This piece joins a folding crank arm to the drive hexagon of a vise's screw and slips on and off by hand. Measured outward from the collar that it butts against, the hexagon is 10 mm across flats and 17.5 mm long. The arm has an eye 15 mm in diameter and 9.2 mm thick with a 6.05 mm hole, and swings on a parallel pin, 6.004 to 6.012 mm in diameter and 20 mm long, which must stay fast in this piece. In its plane of swing the arm is 12.5 mm wide at the pin's axis and tapers to 7.5 mm at its ball, 126 mm out. The arm should come to rest when it leans about 20° past upright toward the vise, and swing freely the other way. A hard push brings 25.2 N m, which reaches this piece as a sideways bending load from the arm. Chips and cutting fluid get everywhere. 3,000 are needed yearly.

A barrel at one end and a fork at the other suit a drop forging in C45, with 6° of draft on the fork's sides.

The barrel is 19 mm in diameter round a broached hexagon of 10.1 mm, which slides over the 10 mm drive and leaves 3.7 mm of steel at the corners. The hexagon is 18 mm long and opens into the fork, so chips and fluid can get out. Its mouth is countersunk to 13 mm to find the drive.

The fork's slot is 9.3 mm wide, 0.1 mm more than the eye, between cheeks about 5 mm thick. The arm's bending load comes on the pin first: about 0.04 mm of play in the eye lets the arm tilt 0.26°, and the eye bears on the cheeks only at about 0.4°. Their inner faces then help as the pin gives. The slot's root lies 10 mm from the pin's axis. It clears the eye by 2.5 mm and stops the arm when it leans past upright.

The pin hole is reamed to 5.98 mm through both cheeks in line, so the pin is a press fit.

The model, in CadQuery:

```python
"""Crank socket: x from the pin's axis towards the mouth, which butts against the collar at x = 28."""

import math

import cadquery as cq

FORGE_DRAFT = 6
HEX_AF = 10
SOCKET_D, SOCKET_L, FORK_W, FORK_R, FORK_ROOT_X, FORK_H, FLARE, CHEEK_R = 19, 28, 19.5, 8, 10, 21, 3, 3.8
FORK_SLOT, HEX_PLAY = 9.3, 0.1
PIN_HOLE = 5.98  # the fork is reamed H7 under the pin's size, for a press fit
SOCKET_CHAMFER, PIN_MOUTH_D = 0.8, 7
SOCKET_MOUTH_D, PILOT_L = 13, 19  # the mouth is countersunk to find the hex


def block(x0, x1, width, z0, z1):
    """A box from x0 to x1 and z0 to z1, centred on y = 0."""
    return cq.Workplane(origin=((x0 + x1) / 2, 0, z0)).box(x1 - x0, width, z1 - z0, centered=(True, True, False))


def socket_form(stock=0):
    """The socket forging; stock stays on its mouth."""
    nose_x = FORK_R * math.cos(math.radians(104))
    nose_z = FORK_R * math.sin(math.radians(104))
    outline = (
        cq.Workplane("XZ")
        .moveTo(nose_x, nose_z)
        .threePointArc((-FORK_R, 0), (nose_x, -nose_z))
        .lineTo(FORK_ROOT_X, -FORK_H / 2)
        .lineTo(SOCKET_L, -FORK_H / 2)
        .lineTo(SOCKET_L, FORK_H / 2)
        .lineTo(FORK_ROOT_X, FORK_H / 2)
        .close()
        .val()
    )
    # each half is drafted from the parting plane to its cheek
    draft = FORK_W / 2 * math.tan(math.radians(FORGE_DRAFT))
    cheek = outline.offset2D(-draft, "intersection")[0]
    halves = [
        cq.Solid.makeLoft([outline, cheek.moved(cq.Location(cq.Vector(0, y, 0)))])
        for y in (-FORK_W / 2, FORK_W / 2)
    ]
    fork = cq.Workplane(obj=halves[0]).union(cq.Workplane(obj=halves[1])).faces("|Y").edges().fillet(CHEEK_R)

    wide = SOCKET_D / 2 + FLARE
    flare = (
        cq.Sketch()
        .polygon([
            (-FORK_H, 0),
            (SOCKET_L, 0),
            (SOCKET_L, SOCKET_D / 2 - 1),
            (FORK_ROOT_X + 2 * FLARE, SOCKET_D / 2 - 1),
            (FORK_ROOT_X, wide),
            (-FORK_H, wide),
            (-FORK_H, 0),
        ])
        .vertices(cq.selectors.NearestToPointSelector((FORK_ROOT_X, wide, 0)))
        .fillet(5)
    )
    envelope = cq.Workplane("XY").placeSketch(flare).revolve(360, (0, 0, 0), (1, 0, 0))
    barrel = (
        cq.Workplane("YZ", origin=(FORK_ROOT_X, 0, 0))
        .circle(SOCKET_D / 2)
        .extrude(SOCKET_L + stock - FORK_ROOT_X)
    )
    return fork.intersect(envelope).union(barrel)


hexagon = (
    cq.Workplane("YZ", origin=(FORK_ROOT_X, 0, 0))
    .polygon(6, (HEX_AF + HEX_PLAY) / math.cos(math.radians(30)))
    .extrude(SOCKET_L)
    .rotate((0, 0, 0), (1, 0, 0), 30)
)

result = (
    socket_form()
    .faces(">X")
    .edges("%CIRCLE")
    .chamfer(SOCKET_CHAMFER)
    .copyWorkplane(cq.Workplane("YZ", origin=(SOCKET_L, 0, 0)))
    .cskHole(HEX_AF, SOCKET_MOUTH_D, 90, depth=PILOT_L)
    .cut(block(-FORK_H, FORK_ROOT_X, FORK_SLOT, -FORK_H, FORK_H))
    .cut(hexagon)
    .copyWorkplane(cq.Workplane("XZ", origin=(0, -FORK_W / 2, 0)))
    .cskHole(PIN_HOLE, PIN_MOUTH_D, 90, depth=2 * FORK_W)
)
```
